Each end of a server rail hangs on its rack post by two of these pins, one above the other. Racks come with two kinds of hole, and the same pin must serve both.

- Seat: a 4.2 mm hole in a 1.21 mm steel flange. Distances below run from the flange's outer face.
- Square holes, 9.5 mm: the post lies against the flange.
- Round holes, 7.1 mm: the post must stand 5.5 mm off the flange, where a second latch hook holds it.
- Posts are 2 to 3 mm thick.
- Free room before the flange: 14 mm.
- Load: 280 N across the pin. Play in the holes may put all of it on one pin.
- The pin must find its hole when pushed in by hand.
- Dry indoor air.
- 400,000 a year.

Two hole sizes and a fixed 5.5 mm offset ask for a stepped pin. The base is 9 mm across and 5.5 mm long, with 0.25 mm of play a side in a square hole. The tip is 6.4 mm across, with 0.35 mm in a round one. It ends 9.5 mm from the flange, 1 mm beyond a 3 mm post that rests on the step. Both leading edges are rounded by 0.5 mm to find the hole.

At 400,000 a year the pin is cold headed from C10C and zinc plated. Its 4.2 mm shank is staked behind the flange into a 5.4 mm collar.

In a round hole the load acts about 7 mm out. The base bears on the flange, so the shank is pulled rather than bent: 280 × 7 / 4.3 = 456 N, or 33 MPa.

The model, in CadQuery:

```python
"""Locating pin."""

import cadquery as cq

T = 1.21
PIN_L, PIN_TIP, PIN_BASE, PIN_STEP = 9.5, 6.4, 9, 5.5
SHANK = 4.2
COLLAR = 5.4
COLLAR_L = 1.5
PIN_TAIL = 4.7


def staked_tail(length):
    """A pin's end behind the flange, with the collar that holds it."""
    shank = cq.Workplane("XY").circle(SHANK / 2).extrude(-length).faces("<Z").edges().fillet(0.4)
    collar = (
        cq.Workplane("XY", origin=(0, 0, -T))
        .circle(COLLAR / 2)
        .extrude(-COLLAR_L)
        .faces("<Z")
        .edges()
        .fillet(0.4)
    )
    return shank.union(collar)


def pin_steps():
    """The base for square holes and the tip for round ones, EIA-310."""
    reach = PIN_TIP / 2 + 0.1
    tip_foot = cq.selectors.BoxSelector(
        (-reach, -reach, PIN_STEP - 0.1), (reach, reach, PIN_STEP + 0.1), boundingbox=True
    )
    return (
        cq.Workplane("XY")
        .circle(PIN_BASE / 2)
        .extrude(PIN_STEP)
        .faces("<Z")
        .edges()
        .fillet(0.2)
        .faces(">Z")
        .edges()
        .fillet(0.5)
        .union(cq.Workplane("XY", origin=(0, 0, PIN_STEP)).circle(PIN_TIP / 2).extrude(PIN_L - PIN_STEP))
        .edges(tip_foot)
        .fillet(0.2)
        .faces(">Z")
        .edges()
        .fillet(0.5)
    )


result = pin_steps().union(staked_tail(PIN_TAIL))
```
